The main brush of a robot vacuum is a hollow cone held only at its thick end. The hub sits inside that end and couples it to the drive shaft. Owners pull the brush off by hand to clear hair, and push it back without looking.

Distances run along the shaft from its collar.

- Steel shaft: round, 6 mm, to 7.3; then a hexagon 5 mm across flats, to its end at 15.3.
- A disc magnet, 6 x 3 mm, grips the shaft's end and is the only thing that holds the brush on.
- Brush core, in ABS: a tapered bore, 20.4 mm at the collar and 18.5 mm at a 0.7 mm ledge, 27.3 from the collar. The joint is permanent.
- Torque 0.07 N·m, 0.15 in a jam, at 1,300 rpm. The brush overhangs about 150 mm, and its tip may wander 2 mm to either side.
- Dust and damp. 200,000 a year.

Permanent joint, ABS core: the hub is ABS too, and is glued in. Its outside follows the core's taper with 0.05 mm for glue, and it bottoms on the ledge, which sets its depth.

Solid plastic 20 mm thick would sink and warp. The hub is therefore a cup: a 1.6 mm outer wall, a 2 mm end and a central post about 10 mm thick that holds the shaft.

The post's bore has two stages. A round part of 6.1 mm fits the shaft's 6 mm closely. Behind it a hexagon takes the torque; it narrows from 5.26 to 5.1 mm across flats. These two close fits lie 13 mm apart with 0.05 mm of play a side, so the tip wanders 0.1 / 13 x 145 = 1.1 mm. The first 2.2 mm is opened to 6.4 mm, so the shaft finds its way in blind.

The magnet goes in from the closed end through a 6.8 mm hole and is glued in a 6.1 mm seat. It rests against the end of the hexagon, exactly where the shaft stops, so the two touch when the brush is home. Nothing else may land first: if the post's mouth met the shaft's 8 mm collar at the same moment, a post moulded 0.1 mm too long would hold the magnet 0.1 mm off the shaft and weaken the brush's only hold. The mouth therefore stops 0.3 mm short of the collar, and the step where the bore turns hexagonal stops 0.2 mm short of the shaft's round part. The owner's push then lands on the magnet's glue: 100 N over the 57 mm² of its rim is 1.8 N/mm², where epoxy on ABS bears about 5.

The part in build123d (millimetres):

```python
"""Roller hub. Slides on the spindle's round and hexagon, where a magnet holds it.

The collar's face, from which the brief measures, is at z = -12.7; the brief's distances run from there toward -z.
"""

from math import cos, radians, sin, sqrt, tan
from build123d import *

WALL = 2.5
DRAFT = 0.6
NOSE_L = 11.2
AXLE_D = 6
SPINDLE_END = -28
SPINDLE_AF = 5
COLLAR = 1.5
HEXAGON_START = -20
GLUE = 0.1
CONE = 2
ROLLER_START = 4
CORE_R = 13
HUB_END = 40
MAGNET_D = 6
MAGNET_H = 3
MOUTH_GAP = 0.3  # from the post's mouth to the collar, so that the magnet lands first


def polar(r, angle, at=(0, 0)):
    return at[0] + r * cos(radians(angle)), at[1] + r * sin(radians(angle))


def disc(d, *spots):
    with BuildSketch() as sketch:
        with Locations(*(spots or [(0, 0)])):
            Circle(d / 2)
    return sketch.sketch


def figure(points, r=0):
    """A polygon with corners of radius r; a third number gives a corner its own."""
    turn = sum(a[0] * b[1] - a[1] * b[0] for a, b in zip(points, [*points[1:], points[0]]))
    points = list(points if turn > 0 else points[::-1])
    corners = [Vector(p[0], p[1]) for p in points]
    bends = [rounded(corners[k - 1], corners[k], corners[(k + 1) % len(points)], p[2] if len(p) > 2 else r) for k, p in enumerate(points)]
    edges = []
    for bend, following in zip(bends, [*bends[1:], bends[0]]):
        if len(bend) > 1:
            edges.append(Edge.make_three_point_arc(*bend))
        if (following[0] - bend[-1]).length > 1e-6:
            edges.append(Edge.make_line(bend[-1], following[0]))
    return Sketch([Face(Wire(edges))])


def rounded(before, corner, after, r):
    """The start, middle and end of the arc that rounds a corner."""
    if not r:
        return [corner]
    back, on = (before - corner).normalized(), (after - corner).normalized()
    half = radians(back.get_angle(on)) / 2
    return [corner + back * (r / tan(half)), corner + (back + on).normalized() * (r / sin(half) - r), corner + on * (r / tan(half))]


def prisms(sketch, start, end, draft=0, plane=Plane.XY, r=0):
    """The sketch drawn from start to end, narrowing toward end by its draft; r rounds the edges of that end."""
    root = Plane(plane.offset(start).origin, z_dir=plane.z_dir * (1 if end > start else -1))
    solids = [Solid.extrude(plane.offset(start) * face, plane.z_dir * (end - start)) for face in sketch.faces()]
    sides = lambda solid: [face for face in solid.faces() if abs(face.normal_at().dot(plane.z_dir)) < 0.5]
    solids = [solid.draft(sides(solid), root, draft) for solid in solids] if draft else solids
    return [solid.fillet(r, solid.faces().sort_by(Axis(root.origin, root.z_dir))[-1].edges()) for solid in solids] if r else solids


def pocket(sketch, start, end, draft=0, plane=Plane.XY, r=0):
    add(prisms(sketch, start, end, draft, plane, r), mode=Mode.SUBTRACT)


def lathe(profile, *spots, plane=Plane.XY, mode=Mode.ADD):
    """A profile of (radius, height) revolved at each spot."""
    solid = Solid.revolve(Plane.XZ * figure(profile).face(), 360, Axis.Z)
    add([plane.location * Pos(x, y) * solid for x, y in spots or [(0, 0)]], mode=mode)


def hexagon(across):
    return figure([polar(across / sqrt(3), 60 * k) for k in range(6)])


def cone_r(r, along):
    return r - (along - ROLLER_START) * tan(radians(CONE))


with BuildPart() as part:
    start, seat = NOSE_L + COLLAR, CORE_R - WALL - GLUE / 2
    lathe([(0, -start - MOUTH_GAP), (4.8, -start - MOUTH_GAP), (5.1, 2 - HUB_END), (cone_r(seat, HUB_END) - 1.6, 2 - HUB_END), (cone_r(seat, start) - 1.6, -start), (cone_r(seat, start), -start), (cone_r(seat, HUB_END), -HUB_END), (0, -HUB_END)])
    pocket(disc(AXLE_D + 0.4), -start, -start - 2.5, 2)
    pocket(disc(AXLE_D + 0.1), -start, HEXAGON_START - 0.2)
    pocket(hexagon(SPINDLE_AF + 0.26), HEXAGON_START - 0.2, SPINDLE_END, DRAFT)
    pocket(disc(MAGNET_D + GLUE), SPINDLE_END, SPINDLE_END - MAGNET_H)
    pocket(disc(MAGNET_D + 0.8), -HUB_END, SPINDLE_END - MAGNET_H, 1)

result = part.part
```
